Please design the rating label for a cable-mounted current sensor. It must show the ratio of 1 A to 1 mA and which lead is S1 (red) and which S2 (black), and stay readable for the sensor's life.

It goes on the flat top of a PA6 housing, in a recess of 24 x 23.5 mm, 0.8 mm deep, with corners of 0.8 mm radius. Take the recess's centre as datum. An operator places it by hand as the last step. Fitters will rub past it with cables and wipe it with a cloth. Indoor panels, -25 to +60 °C, damp. 20,000 a year.

Printed polyester film with an adhesive back stands damp and wiping better than paper, and a steel-rule die cuts it from the roll.

At 22 x 15 mm the label leaves 1 mm at each end of the recess's 24 mm side and more than 4 mm on the other, so it can be placed by hand without touching a wall. The film is 0.1 mm thick and lies 0.7 mm below the housing's surface, out of the way of passing cables. Corners of 1.5 mm radius are harder to lift than sharp ones.

The model, in CadQuery:

```python
"""Label."""

import cadquery as cq

LABEL, LABEL_R, LABEL_T = (22, 15), 1.5, 0.1

result = (
    cq.Workplane("XY")
    .rect(*LABEL)
    .extrude(LABEL_T)
    .edges("|Z")
    .fillet(LABEL_R)
)
```
